- Carries the idler pulley at the end of a toothed-belt drive and must also set the belt's tension, by at least 3 mm of pulley movement.
- The pulley has a 10 mm bore and is 21.6 mm wide. It runs in a 22 mm slot in a 40 mm wide aluminium block, with a 9 mm wall on each side. Its two flanges are 35 mm across and measure 20 mm over their outer faces; the slot is 40 mm from front to back, with 4.5 mm corners.
- The pin can be put in from one side only. The walls are bored 14 mm on that side and 6 mm on the far side, on one axis, 1.8 mm in front of the slot's middle.
- An M5 set screw in the entry wall, 15.5 mm from mid-width, can press on the pin from the front.
- Pull on the pulley: up to 900 N.
- Rain and field dust; adjusted by hand key.
- 120 a year.

Turning an eccentric pin tensions the belt with no slots or extra pieces. The head (13.96 mm) and tip (5.96 mm) turn in the two bores. Between them, the 10 mm seat lies 1.97 mm off their axis, so turning the pin 51° either way from the seat's rearmost place moves the pulley 3.06 mm.

The slot's front corners limit the turn. With the pulley's 0.2 mm side play taken up, its flanges meet them once it is 0.56 mm in front of the slot's middle, which is 1.8 − 0.56 = 1.24 mm behind the pin's axis. A seat 1.8 mm off the axis would move the pulley only 2 × √(1.8² − 1.24²) = 2.6 mm: 0.4 mm short of the need. At 1.97 mm it is 2 × √(1.97² − 1.24²) = 3.06 mm. That is little to spare, so the offset is held to ±0.02 mm: at 1.95 mm the pulley still moves 3.01 mm, and at 1.99 mm the seat still passes the 14 mm bore. The sizes of slot and flanges count too: if the flanges meet the corners only 0.04 mm sooner, nothing is left to spare. So the outer edges of both flanges are filed to a 0.3 mm × 45° chamfer before the pulley goes in. It can then come 0.3 mm further forward, and moves up to 2 × √(1.97² − 0.94²) = 3.5 mm. At its rearmost the pulley is 0.17 mm behind the slot's middle, clear of the rear corners.

The sizes nest. The seat reaches 1.97 + 5 = 6.97 mm from the axis, inside the head's 6.98 mm radius, and the tip lies within the seat's outline. The whole pin therefore slides in from one side.

The tip is the weak place. It takes about 450 N some 4.5 mm from the step: 2.0 N·m on 20.8 mm³ is 97 MPa, which 304 stainless carries, and it doesn't rust in the block.

A 5 mm hexagon socket in the head takes the key. The belt tries to turn the pin back with up to 900 N × 1.97 mm = 1.8 N·m, so the set screw bears on the 8.5 mm long head. It is 39 mm long, turned from bar, with the seat cut off-centre.

The model, in CadQuery:

```python
"""Idler pin. Head and tip turn in the tail block; the idler's seat between them lies off their axis, toward +y."""

import math

import cadquery as cq

POCKET_W = 22
IDLER_PIN_D, IDLER_PIN_L, IDLER_HEAD, IDLER_TIP, IDLER_THROW = 10, 39, 14, 6, 1.97  # an eccentric: 51 degrees either way move the idler 3.06 mm; throw within 0.02
IDLER_PLAY = 0.04
IDLER_SOCKET = (5, 5)


def turned(profile):
    """Revolves a list of (radius, z) about z."""
    return cq.Workplane("XZ").polyline(profile).close().revolve(360, (0, 0), (0, 1))


head, tip, end, seat = (IDLER_HEAD - IDLER_PLAY) / 2, (IDLER_TIP - IDLER_PLAY) / 2, IDLER_PIN_L / 2, POCKET_W / 2
across, deep = IDLER_SOCKET

pin = turned([(0, -end), (head - 0.5, -end), (head, 0.5 - end), (head, -seat), (tip, -seat), (tip, end - 0.5), (tip - 0.5, end), (0, end)])
pin = pin.union(
    cq.Workplane("XY", origin=(0, IDLER_THROW, -seat)).circle(IDLER_PIN_D / 2).extrude(POCKET_W - 0.2)
)

socket = cq.Workplane("XY", origin=(0, 0, -end))
pin = pin.cut(socket.polygon(6, across / math.cos(math.pi / 6)).extrude(deep))
pin = pin.cut(socket.circle(across / 2).extrude(deep + 1))

result = pin
```
